Under a boat's equipment tray, this part receives the sampling weight as its hose is wound in, even with the boat heeled 20°, and holds the switch that stops the reel.

Datum: axis of the docked weight at the tray's underside, x aft, y starboard. The 6 mm hose wanders from y 0 to 42 as it pays out, through a slot in the 2 mm tray that is 20.6 wide with its end centres at those two points. M4 screws come down through the tray at y −19 and 61.

The weight is stainless steel, 25 across and 70 long. Its top narrows to 10 over 9 mm and docks at z −12. On it stands the hose's union nut, 10.4 across corners, which then reaches up to z 2. The switch is an M8 x 1 inductive sensor, 30 long, range 3 mm, with a nut 13 across flats and 4 high on each side of its mount.

A crossbar lies at x 48, z −53 to −73. The reel can pull 40 N. Two a year, always wet.

Funnel, slot and sensor mount blend into one shape that no cutter would make easily, so it is powder-printed in PA12.

A swinging weight sets the mouth. Heeled 20° to port, the hose bends about 61 mm above the mouth, and the weight hangs 61 x tan 20° = 22 mm off. The funnel reaches 30 mm that way and in x, and 62 mm to starboard, along the slot, with an upright rim of 2 mm.

Above, a 26.4 mm bore centres the 25 mm weight, and a cone 5 mm above its dock stops it if the reel runs on. The 40 N pull then presses the guide against the tray, not on its screws.

The sensor sits at z −24, beside the weight's full diameter. The gap is at most 1.4 mm, inside the 3 mm range even though stainless shortens it.

A 12 mm slot gives the hose and its 10.4 mm nut their way, and a neck lines the tray's cut edge, rounded by 2 mm. The slot's lower edge, where it opens into cone and funnel, is still drawn sharp, and on a heeled boat the hose bends over it and can chafe. It must be rounded by 2 mm too. Two bores take M4 inserts.

CAD program (CadQuery, mm):

```python
"""Hose guide."""

import math
import cadquery as cq

UP = (0, 0, 1)
STARBOARD = (0, 1, 0)
PG13 = 20.4  # PG13.5, the port of 12 mm electrodes
TNC = 11.11  # 7/16-28 UNEF, the thread of a TNC coaxial connector
PITCH = {3: 0.5, 4: 0.7, 5: 0.8, 8: 1, 10: 1.25, 12: 1.5, 16: 1.5, PG13: 1.41, TNC: 0.907}
M4_INSERT_D = 5
PRINT_PLAY = 0.2  # on each side of what goes into a printed piece
HOSE_D = 6
DRUM_R = 47
GEAR_TEETH = 90
PINION_TEETH = 18
WIND_D = 10
COIL_R = DRUM_R + HOSE_D / 2
COIL_PITCH = PITCH[WIND_D] * GEAR_TEETH / PINION_TEETH
INTAKE_STROKE = 2100  # takes the strainer 2 m under water, with more than two turns left on the drum
HOSE_TRAVEL = math.ceil(COIL_PITCH * INTAKE_STROKE / (2 * math.pi * COIL_R))  # along the drum, as it pays out
GUIDE_D, GUIDE_H, GUIDE_NECK, GUIDE_NECK_H, GUIDE_SLOT, GUIDE_ARM_W, GUIDE_ARM_H = 36, 30, 20, 6, 12, 26, 10
GUIDE_SEAT, GUIDE_SENSOR_Z, GUIDE_FLAT, GUIDE_BOSS = 13.2, -24, 30, 20  # the seat keeps the weight within the sensor's range
GUIDE_NUT_WALL, SENSOR_NUT = 3.5, (8, 13, 4)  # a nut on each side of this wall sets the sensor
GUIDE_INSERTS = [(0, -19), (0, HOSE_TRAVEL + 19)]
GUIDE_BORE = [(GUIDE_SEAT, -GUIDE_H), (GUIDE_SEAT, -17), (GUIDE_SLOT / 2 - 1, -7)]
SKIRT_ROWS, SKIRT_T = [(-GUIDE_H, GUIDE_SEAT, 0), (-48, 21, 4), (-68, 30, 16)], 2.5  # height, half width, flare along the slot: it catches the weight on a heeling boat
SKIRT_RIM = 2  # an upright rim round the mouth, where the flare would run out to an edge


def hose_way(width):
    """A slot along the way that the intake hose wanders as it unwinds."""
    return cq.Workplane(origin=(0, HOSE_TRAVEL / 2, 0)).slot2D(HOSE_TRAVEL + width, width, 90)


def skirt_row(z, half, flare, grow):
    """The outline of the skirt at one of its rows."""
    plane = cq.Plane((0, flare, z), STARBOARD, UP)
    return cq.Workplane(plane).ellipse(half + flare + grow, half + grow)


def skirt(grow):
    outlines = [skirt_row(*row, grow).val() for row in SKIRT_ROWS]
    return cq.Workplane(obj=cq.Solid.makeLoft(outlines, True))


arm_length = GUIDE_INSERTS[1][1] - GUIDE_INSERTS[0][1] + GUIDE_ARM_W

guide = (
    cq.Workplane()
    .circle(GUIDE_D / 2)
    .extrude(-GUIDE_H)
    .union(skirt(SKIRT_T))
    .union(skirt_row(*SKIRT_ROWS[-1], SKIRT_T).extrude(SKIRT_RIM))
    .union(hose_way(GUIDE_NECK - 2).extrude(SKIRT_ROWS[-1][0] + 4))  # walls of the slot, down to the skirt
    .union(
        cq.Workplane(origin=(0, 0, GUIDE_SENSOR_Z))
        .box(GUIDE_FLAT, GUIDE_BOSS, GUIDE_BOSS, centered=(False, True, True))
    )
    .union(
        cq.Workplane(origin=(0, HOSE_TRAVEL / 2, 0))
        .slot2D(arm_length, GUIDE_ARM_W, 90)
        .extrude(-GUIDE_ARM_H)
    )
    .union(hose_way(GUIDE_NECK).extrude(GUIDE_NECK_H))  # lines the tray's slot
)

bore = (
    cq.Workplane("XZ")
    .polyline([(0, -GUIDE_H), *GUIDE_BORE, (0, GUIDE_BORE[-1][1])])
    .close()
    .revolve(360, (0, 0, 0), (0, 1, 0))
)
guide = (
    guide.cut(skirt(0))
    .cut(bore)
    .cut(hose_way(GUIDE_SLOT).extrude(-SKIRT_ROWS[-1][0], both=True))
)

# rounds the slot's upper edge for the hose
reach = GUIDE_SLOT / 2 + 1
guide = guide.edges(
    cq.selectors.BoxSelector(
        (-reach, -reach, GUIDE_NECK_H - 1),
        (reach, HOSE_TRAVEL + reach, GUIDE_NECK_H + 1),
        boundingbox=True,
    )
).fillet(2)

sensor_hole = (
    cq.Workplane("YZ", origin=(0, 0, GUIDE_SENSOR_Z))
    .circle(4 + PRINT_PLAY)
    .extrude(GUIDE_FLAT)
)
# pocket of the inner nut
nut_pocket = (
    cq.Workplane("YZ", origin=(GUIDE_FLAT - GUIDE_NUT_WALL, 8 - GUIDE_BOSS / 2, GUIDE_SENSOR_Z))
    .rect(GUIDE_BOSS, SENSOR_NUT[1] + 2 * PRINT_PLAY)
    .extrude(-(SENSOR_NUT[2] + 2 * PRINT_PLAY))
)
insert_holes = (
    cq.Workplane()
    .pushPoints(GUIDE_INSERTS)
    .circle(M4_INSERT_D / 2)
    .extrude(-(GUIDE_ARM_H - 2))
)

result = guide.cut(sensor_hole).cut(nut_pocket).cut(insert_holes)
```
